- Frame of a line winch; it carries a telescopic tube on top. Datum: centre of its underside, z up, x toward the servo.
- Below: a flat plate with M3 threads at x = ±42, y = ±14.
- Servo: 40.4 × 20 mm body, ears outside, four M4 screws on 49.5 × 10 mm; shaft along x at y = -4, z = 45, body centred on y = 6.1.
- Drum: 55 mm across, fitted from the side. Its bearing plate bears on a face 57 mm from the servo's ears, with two M3 screws, 25 mm each side of the shaft, that need sideways play. A key must reach the shaft's end.
- Encoder: two M3 screws, 22.5 and 29 mm from the shaft, toward -y.
- Top: 20 mm pilot, three M3 on a 36 mm circle at 30, 150 and 270 degrees, 3 mm eyelet 17.5 mm out at -66 degrees. Each line wanders ±2.2 mm on the drum and may slant by 2.5 degrees.
- Height up to 120 mm; load 128 N, a line's pull when the servo stalls. 12 a year.

Two walls, a roof and two feet make a hat section, and one folded strip gives all five. The open ends let the drum slide in. I use 3 mm sheet of 5052-H32, which takes an inside bend radius of 3 mm, where 6061-T6 is liable to crack.

The walls stand 60 mm apart outside, which puts the bearing plate's face 57 mm from the ears. The height follows from the lines: with the roof's underside at 105 mm they have 60 mm above the shaft, and 2.2/60 is 2.1 degrees. So the hood is 108 mm high.

Folding moves holes, and the servo's must face the bearing's. All openings are therefore cut after the bends. The servo's window has 0.5 mm of play, and its screws go into M4 threads in the wall. Opposite, the bearing plate's holes are 4 mm for M3 screws, so it can find its place on the drum. An 8 mm hole between them admits the key.

The model, in FreeCAD:

```python
"""Motor hood."""

import math

import FreeCAD as App
import Part
from FreeCAD import Vector

SHEET = 3  # all plates and the motor hood
M3_CLEAR = 3.4
END_Z = 54  # from a joint under the winch, where HOOD_Z and WINCH_Z count from, to the underside of the plate below the hood
BOX_W, BOX_D, HOOD_H, BEND_R = 60, 76, 108, 3
BASE_L, BASE_CHAMFER, BASE_SCREWS = 100, 17, (84, 28)
HOOD_Z = END_Z + SHEET
WINCH_Y, WINCH_Z = -4, 102
HOOD_PORT, KEY_HOLE = 20, 8
BEARER_SCREW_PITCH = 50
BEARER_HOLE = 4  # wide for its M3 screws: the plate finds its place on the drum's axle, and is tightened last
SERVO_L = 40.4
SERVO_W = 20
SERVO_HOLES = (49.5, 10)
SERVO_MID = -10.1
SERVO_CORNER = 1.5
SERVO_PLAY = 0.5
SERVO_SCREW_D = 4
READER_SCREWS = ((22.5, 0), (29, 0))
SOCKET_PCD = 36
SOCKET_SCREWS = (30, 150, 270)
LINE_R = 17.5
LINE_AT = -66
EYELET_HOLE = 3


def polar(radius, degrees, z=0):
    return Vector(radius * math.cos(math.radians(degrees)), radius * math.sin(math.radians(degrees)), z)


def grid(pitch_x, pitch_y, x=0, y=0):
    return [(x + i * pitch_x / 2, y + j * pitch_y / 2) for i, j in ((1, 1), (-1, 1), (-1, -1), (1, -1))]


SERVO_SCREWS = grid(*SERVO_HOLES, x=SERVO_MID)
BEARER_SCREWS = [(side * BEARER_SCREW_PITCH / 2, 0) for side in (-1, 1)]


def winch(across, up, depth=0):
    """A point seen from the servo's wall, in the hood's coordinates."""
    return Vector(BOX_W / 2 - depth, WINCH_Y - across, WINCH_Z - HOOD_Z + up)


def base_outline():
    x, y, c = BASE_L / 2, BOX_D / 2, BASE_CHAMFER
    points = [(x, y - c), (x - c, y), (c - x, y), (-x, y - c), (-x, c - y), (c - x, -y), (x - c, -y), (x, c - y)]
    return Part.Face(Part.makePolygon([Vector(*p, 0) for p in points + points[:1]]))


def bend_edges(shape, x, levels):
    """The edges along y at both sides x and at the given heights."""
    return [
        e for e in shape.Edges
        if e.BoundBox.YLength > BOX_D - 0.01
        and abs(abs(e.CenterOfMass.x) - x[levels.index(min(levels, key=lambda z: abs(z - e.CenterOfMass.z)))]) < 0.01
        and min(abs(e.CenterOfMass.z - z) for z in levels) < 0.01
    ]


def make_motor_hood():
    """A hat section: the servo on one wall, the drum's bearing on the other, the tube on top."""
    end, outer, inner = BASE_L / 2, BOX_W / 2, BOX_W / 2 - SHEET
    points = [
        (-end, 0), (-inner, 0), (-inner, HOOD_H - SHEET), (inner, HOOD_H - SHEET), (inner, 0), (end, 0),
        (end, SHEET), (outer, SHEET), (outer, HOOD_H), (-outer, HOOD_H), (-outer, SHEET), (-end, SHEET),
    ]
    profile = Part.makePolygon([Vector(x, -BOX_D / 2, z) for x, z in points + points[:1]])
    hood = Part.Face(profile).extrude(Vector(0, BOX_D, 0))
    hood = hood.makeFillet(BEND_R + SHEET, bend_edges(hood, (inner, outer), (0, HOOD_H)))
    hood = hood.makeFillet(BEND_R, bend_edges(hood, (outer, inner), (SHEET, HOOD_H - SHEET)))
    hood = hood.common(base_outline().extrude(Vector(0, 0, HOOD_H)))

    cuts = [Part.makeCylinder(M3_CLEAR / 2, SHEET, Vector(x, y, 0)) for x, y in grid(*BASE_SCREWS)]

    top = HOOD_H - SHEET
    cuts.append(Part.makeCylinder(HOOD_PORT / 2, SHEET, Vector(0, 0, top)))
    for a in SOCKET_SCREWS:
        cuts.append(Part.makeCylinder(1.5, SHEET, polar(SOCKET_PCD / 2, a, top)))  # M3
    cuts.append(Part.makeCylinder(EYELET_HOLE / 2, SHEET, polar(LINE_R, LINE_AT, top)))

    length, width = SERVO_L + SERVO_PLAY, SERVO_W + SERVO_PLAY
    window = Part.makeBox(SHEET, length, width, winch(SERVO_MID + length / 2, -width / 2, SHEET))  # standard servo window
    corners = [e for e in window.Edges if e.BoundBox.XLength > SHEET - 0.01]
    cuts.append(window.makeFillet(SERVO_CORNER + SERVO_PLAY / 2, corners))
    for x, y in SERVO_SCREWS:
        cuts.append(Part.makeCylinder(SERVO_SCREW_D / 2, SHEET, winch(x, y), Vector(-1, 0, 0)))  # M4
    for x, y in READER_SCREWS:
        cuts.append(Part.makeCylinder(M3_CLEAR / 2, SHEET, winch(x, y), Vector(-1, 0, 0)))

    # a key reaches the horn's screw through the drum
    cuts.append(Part.makeCylinder(KEY_HOLE / 2, SHEET, winch(0, 0, BOX_W), Vector(1, 0, 0)))
    for x, y in BEARER_SCREWS:
        cuts.append(Part.makeCylinder(BEARER_HOLE / 2, SHEET, winch(x, y, BOX_W), Vector(1, 0, 0)))

    return hood.cut(cuts).removeSplitter()


result = make_motor_hood()
Part.show(result)
```
